Behind the face opening of a toy robot's head sit lit eyes and an infrared receiver for 940 nm; they should stay hidden until the eyes light up. A visor of smoked polycarbonate, 1.9 mm thick in front of the opening, covers it from outside and can be swung up. The window covers the opening from inside: measured from the head's middle on the ear axis, the opening runs from 5 mm above to 17.5 mm below and is 42 mm wide at the top and 22 mm at the bottom, with rounded corners. The head's inner face, on which the window lies, is curved both ways, 31.5 mm forward on the centre line at the axis and about 23 mm forward at the opening's sides, and 60,000 windows are needed a year.

The window must look dark yet pass both the eyes' light and the 940 nm signal. Smoked polycarbonate does this if its tint is a dye that lets infrared through, for carbon black would block it, and it is tough enough for a thin pane on a toy's face. With the visor down, light and signal cross 1.3 + 1.9 = 3.2 mm of smoked polycarbonate. So the tint must be tried through both panes for the eyes and the signal, and on the window alone for darkness.

A flat pane would leave a gap, for the seat falls back by more than 8 mm from the middle to the sides. So the window follows the head's inner face, 0.05 mm off it for the glue. It is 1.3 mm thick throughout, so the eyes look alike wherever they shine through.

Its outline is that of the opening plus about 1.5 mm all round. This rim takes the glue, stays out of sight and also hides the gate's mark. A push from outside pulls on this glued rim, so the joint must be tested. The piece is injection moulded, with the mould parted along its back.

CAD program (build123d, mm):

```python
"""Face window, drawn about the head's middle on the ear axis: x across, y up, z forward."""

import math
from functools import cache
from itertools import accumulate, pairwise
from build123d import *

FRONT = 1
WALL = 2
GLUE = 0.05
DRAFT = 1
RIB_DRAFT = 0.6
SKIN_DRAFT = 2
DEEP = 45
TRIM = 1.3
HELMET, HELMET_TOP = [(-32.5, -20, 20, 24, 19), (-29, -23.5, 23.5, 27, 22), (-24, -27, 27, 29, 25.5), (-14, -31, 31, 32, 30), (0, -32.5, 32.5, 33.5, 32.5)], 32
FACE_WINDOW = [(11, -17.5, 9), (20, -10, 8), (21, 5, 3)]
CUT = Mode.SUBTRACT
KEEP = Mode.INTERSECT


def sin(angle):
    return math.sin(math.radians(angle))


def cos(angle):
    return math.cos(math.radians(angle))


def tan(angle):
    return math.tan(math.radians(angle))


def flipped(points):
    """The same outline on the other side of the y axis."""
    return [(-x, *rest) for x, *rest in reversed(points)]


def both(points):
    """A whole outline from its right half."""
    return points + flipped([p for p in points if p[0]])


def outline(points, z=0, grow=0):
    """A closed wire through corners (x, y) or (x, y, radius), moved outward by grow."""
    spots = [Vector(p[0], p[1], z) for p in points]
    hand = math.copysign(1, sum(a.X * b.Y - b.X * a.Y for a, b in pairwise(spots + spots[:1])))
    corners = []
    for k, spot in enumerate(spots):
        into, out = (spot - spots[k - 1]).normalized(), (spots[(k + 1) % len(spots)] - spot).normalized()
        turn = math.atan2(into.cross(out).Z, into.dot(out))
        spot += (into + out).cross(Vector(0, 0, hand)) * (grow / (1 + into.dot(out)))
        r = points[k][2] if len(points[k]) > 2 else 0
        r = r and max(r + grow * hand * math.copysign(1, turn), 0.2)
        leg, rise = r * math.tan(abs(turn) / 2), r / math.cos(turn / 2) - r
        corners.append([spot - into * leg, spot + (out - into).normalized() * rise, spot + out * leg] if r else [spot])
    edges = []
    for corner, following in pairwise(corners + corners[:1]):
        edges += [Edge.make_three_point_arc(*corner)] if len(corner) > 1 else []
        edges.append(Edge.make_line(corner[-1], following[0]))
    return Wire(edges)


def prism(points, z0, z1, draft=DRAFT, grow=0):
    """An outline at z0, drawn to z1; it narrows by the draft, or widens if that is negative."""
    if not draft:
        return Solid.extrude(Face(outline(points, z0, grow)), (0, 0, z1 - z0))
    return Solid.make_loft([outline(points, z0, grow), outline(points, z1, grow - abs(z1 - z0) * tan(draft))], ruled=True)


def domed(rows, depth):
    """The rows, closed beyond the last one by a dome that is a little fuller than an ellipse."""
    y, *sizes = rows[-1]
    return rows + [(y + depth * sin(a) ** 0.88, *(size * cos(a) ** 0.88 for size in sizes)) for a in (18, 37, 54, 68, 79, 87)]


def faired(rows, count=480):
    """Rows at even steps, on curves that pass through the given ones and never overshoot them."""
    steps = [math.hypot(b[0] - a[0], max(abs(v - u) for u, v in zip(a[1:], b[1:]))) for a, b in pairwise(rows)]
    rates = [[(v - u) / h for u, v in zip(a, b)] for (a, b), h in zip(pairwise(rows), steps)]
    slopes = [rates[0], *([2 * p * q / (p + q) if p * q > 0 else 0 for p, q in zip(a, b)] for a, b in pairwise(rates)), rates[-1]]
    run, fine = [0, *accumulate(steps)], []
    for i in range(count + 1):
        s = run[-1] * i / count
        k = min(sum(s >= r for r in run), len(steps)) - 1
        t, h = (s - run[k]) / steps[k], steps[k]
        fine.append([(1 + 2 * t) * (1 - t) ** 2 * a + t * (1 - t) ** 2 * h * p + t * t * (3 - 2 * t) * b + t * t * (t - 1) * h * q
                     for a, b, p, q in zip(rows[k], rows[k + 1], slopes[k], slopes[k + 1])])
    return fine


def body(rows, side, wall=0, full=(0.55, 0.55), sections=16):
    """The half on one side of z = 0 of a smooth body along y, wall inside its skin. Rows: (y, x0, x1, height at +z, height at -z).
    full: how far the section fills its corners along x and z, from 0.55 (an ellipse) to 1. Sides and ends have draft."""
    fine = faired(rows)
    first, last, arches = fine[0][0], fine[-1][0], []
    for row in fine[::(len(fine) - 1) // sections]:
        share = (row[0] - first) / (last - first)
        y = row[0] + wall * (1 - 2 * share)
        near = [(r, math.copysign(math.sqrt(max(wall ** 2 - (r[0] - y) ** 2, 0)), wall)) for r in fine if abs(r[0] - y) <= abs(wall) + 1e-9]
        x0, x1, high = (way * (min if wall > 0 else max)(way * r[k] - depth for r, depth in near) for k, way in ((1, -1), (2, 1), (3 if side > 0 else 4, 1)))
        middle, half, lean = (x0 + x1) / 2, (x1 - x0) / 2, high * full[1] * tan(SKIN_DRAFT)
        poles = [(half, 0), (half - lean, high * full[1]), ((half - lean) * full[0], high)]
        poles = [(middle + x, y + z * tan(DRAFT) * (1 - 2 * share), side * z) for x, z in poles + flipped(poles)]
        arches.append(Edge.make_bspline(poles, [0, 0, 0, 0, 1, 1, 2, 2, 2, 2], 3))
    skin = Shell.make_loft([Wire(arch) for arch in arches]).face()
    rims, ends = skin.edges().sort_by(lambda e: abs(e.center().Z))[:2], skin.edges().sort_by(lambda e: abs(e.center().Z))[2:]
    chords = [Edge.make_line(end @ 0, end @ 1) for end in ends]
    return Solid(Shell([skin, Face(Wire([*rims, *chords])), *(Face(Wire([end, chord])) for end, chord in zip(ends, chords))])).fix()


def shell(skin, room):
    with BuildPart() as part:
        add(skin)
        add(room, mode=CUT)
    return part.part


@cache
def helmet(side, wall=0):
    return body(domed(HELMET, HELMET_TOP), side, wall, (0.6, 0.6))


def face_window_tools():
    with BuildPart() as skin:
        add(prism(both(FACE_WINDOW), 0, DEEP, RIB_DRAFT, 1.8))
        add(helmet(FRONT, WALL + GLUE), mode=KEEP)
    return skin.part, helmet(FRONT, WALL + GLUE + TRIM)


result = shell(*face_window_tools())
```
